A latch tongue passes through a slot in a sheet-steel rim, and warm air must not leak through after it. Close the slot from behind.

The slot is 37 mm long and 9 across at its widest. Measured from the rim's free edge, it runs from 4.15 to 13.15. The flat back of the rim ends at 16, where a bend begins. Soft foam folds 2.5 back over the free edge and must not be propped up.

As it turns, the tongue reaches 4.4 behind the rim's back face; scatter in the welded door and frame can add 3. There is 15 of free depth. The pressure is some tens of pascals, the air up to 39 °C. The rim is painted, and no holes may be added to it. One per cooler, 600 a year.

This is a small open box, glued over the slot. At 600 a year a mould would not pay, so it is sintered from PA12 powder with its open face up, and needs neither draft nor supports.

The pocket matches the slot, 37 × 9, and is 8 deep. That leaves 3.6 beyond the tongue's sweep, which still leaves 0.6 after the worst scatter. The floor and long walls are 1.5 thick, enough for a pressure of this size.

Across the slot the room is tight. The outside is 12 wide, so the cap starts 2.65 from the rim's free edge, just clear of the foam, and ends before the bend. Along the slot there is space, so the end walls are 4 thick and give the glue nearly half of its land. The outer corners are rounded to 2.

The model, in FreeCAD:

```python
"""Rim cap. Shuts the tongue's slot against the rack's air; its open face lies on z = 0."""

import FreeCAD as App
import Part
from FreeCAD import Vector

SQUEEZE = 2.5
CAM_T = 3
RIM_SLOT, RIM_CAP_WALL, RIM_CAP_DEPTH = (-21, 16), 1.5, 8
LEAD_IN = 2 * SQUEEZE

length, width = RIM_SLOT[1] - RIM_SLOT[0], LEAD_IN + CAM_T + 1
outer_length, outer_width = length + 8, width + 2 * RIM_CAP_WALL

piece = Part.makeBox(
    outer_length,
    outer_width,
    RIM_CAP_DEPTH + RIM_CAP_WALL,
    Vector(-outer_length / 2, -outer_width / 2, 0),
)
upright = [e for e in piece.Edges if e.BoundBox.ZLength > 1]
piece = piece.makeFillet(2, upright)
piece = piece.cut(
    Part.makeBox(length, width, RIM_CAP_DEPTH, Vector(-length / 2, -width / 2, 0))
)

result = piece
Part.show(result)
```
